Under each side rail of a pen plotter runs a plate that ties four wheels together and carries a drive motor. The datum is the rail's centre line and the plate's middle, x outward. M5 wheel axles stand at (±30, ±25), with 24 mm wheels; the inner two sit on eccentric spacers with a 7 mm boss and 0.6 throw. A 42 mm stepper hangs below at x = 53, with a 22 mm pilot and M3 holes on a 31 mm square. Its belt pulls the shaft toward the rail with up to 35 N, 11.5 above the plate.

End plates 57 wide, centred on the rail and 520 apart, must stop the plate after 444 mm of travel, before the wheels touch. A key must reach M5 screws above (±26, 0). Two switch carriers each need a pair of M3 threads, 7 apart: one pair at (-22, 8.5) and (-15, 8.5), the other at (0, -21) and (0, -14). A carriage comes to x = -39. We need 3,000 a year; both sides should share one part.

Travel of 444 mm between faces 520 apart means that the plate must reach 38 mm from its middle. The wheels reach 25 + 12 = 37, and the inner ones about 0.5 more when adjusted, so a tongue 44 wide at each end strikes first. The rest of the plate stops at 33.

It is laser-cut from 2.5 mm steel, drilled and tapped for the switch carriers, and blackened. The belt's pull bends it by 35 x 12.75 = 446 N mm. The pilot hole leaves 42 - 22.3 = 19.7 mm of the wing that carries the motor, and across that this gives about 22 MPa.

The outer axle holes are 5.2 mm and fix the wheels' line. The inner ones are 7.2 mm for the eccentric bosses and lie 0.6 further out along the rail, so that turning a spacer moves its wheel toward the rail. Two 6 mm holes let the key through.

The inner edge at x = -37 stays 2 mm clear of the carriage. The outline is symmetrical, so the same plate, turned round, serves the other rail.

CAD program (build123d, mm):

```python
"""Truck plate. Runs under the rail and carries the Y motor; its tongues meet the end plates. Both sides take the same one. z = 0 is its underside, 14 below the rail's centre line."""

from build123d import *

MODULE = 20
SLOT_MOUTH = 9.6
CLEAR = {2: 2.2, 3: 3.4, 4: 4.5, 5: 5.5}  # clearance holes by thread
MOTOR_W = 42
MOTOR_PITCH = 31
PILOT_D = 22
WHEEL_D = 24
TREAD = 5.6
WHEEL_SINK = (SLOT_MOUTH - TREAD) / 2
ECCENTRIC_THROW = 0.6
ECCENTRIC_HOLE = 7.2
AXLE_X, AXLE_Y, MOTOR_X = MODULE + WHEEL_D / 2 - WHEEL_SINK, 25, 53
TRUCK_T, TRUCK_IN, TRUCK_OUT, TRUCK_HALF, TRUCK_R = 2.5, -37, 42, 33, 4
TONGUE_W, TONGUE_Y = 44, 38  # end stops
PLATE_IN = -39
BEAM_SCREW_X = 26
KEY_HOLE = 6  # in the truck plate, under each beam screw
SWITCH_TO_STOP = 6
X_SWITCH_AT, Y_SWITCH_AT = (PLATE_IN + SWITCH_TO_STOP, 8.5), (0, SWITCH_TO_STOP - TONGUE_Y)
STEM_SCREWS = (11, 18)


def both(half):
    """An outline that is symmetric about x, from its upper half."""
    return half + [(x, -y) for x, y in reversed(half)]


def square(pitch, x=0, y=0):
    return [(x + i * pitch / 2, y + k * pitch / 2) for i in (-1, 1) for k in (-1, 1)]


CARRIER_HOLES = [(X_SWITCH_AT[0] + s, X_SWITCH_AT[1]) for s in STEM_SCREWS] + [(Y_SWITCH_AT[0], Y_SWITCH_AT[1] + s) for s in STEM_SCREWS]
MOTOR_WING = [(TRUCK_OUT, MOTOR_W / 2), (MOTOR_X + MOTOR_W / 2, MOTOR_W / 2)]

with BuildPart() as plate:
    with BuildSketch() as outline:
        Polygon(*both([(TRUCK_IN, TRUCK_HALF), (TRUCK_OUT, TRUCK_HALF), *MOTOR_WING])[::-1], align=None)
        fillet(outline.vertices(), TRUCK_R)
        RectangleRounded(TONGUE_W, 2 * TONGUE_Y, 2)
    extrude(amount=TRUCK_T)
    with Locations((MOTOR_X, 0)):
        Hole((PILOT_D + 0.3) / 2)  # NEMA 17 face
        with Locations(*square(MOTOR_PITCH)):
            Hole(CLEAR[3] / 2)
    with Locations((AXLE_X, 0)), GridLocations(0, 2 * AXLE_Y, 1, 2):
        Hole(5.2 / 2)
    with Locations((-AXLE_X, 0)), GridLocations(0, 2 * (AXLE_Y + ECCENTRIC_THROW), 1, 2):
        Hole(ECCENTRIC_HOLE / 2)
    with GridLocations(2 * BEAM_SCREW_X, 0, 2, 1):
        Hole(KEY_HOLE / 2)
    with Locations(*CARRIER_HOLES):
        Hole(3 / 2)  # M3

result = plate.part
```
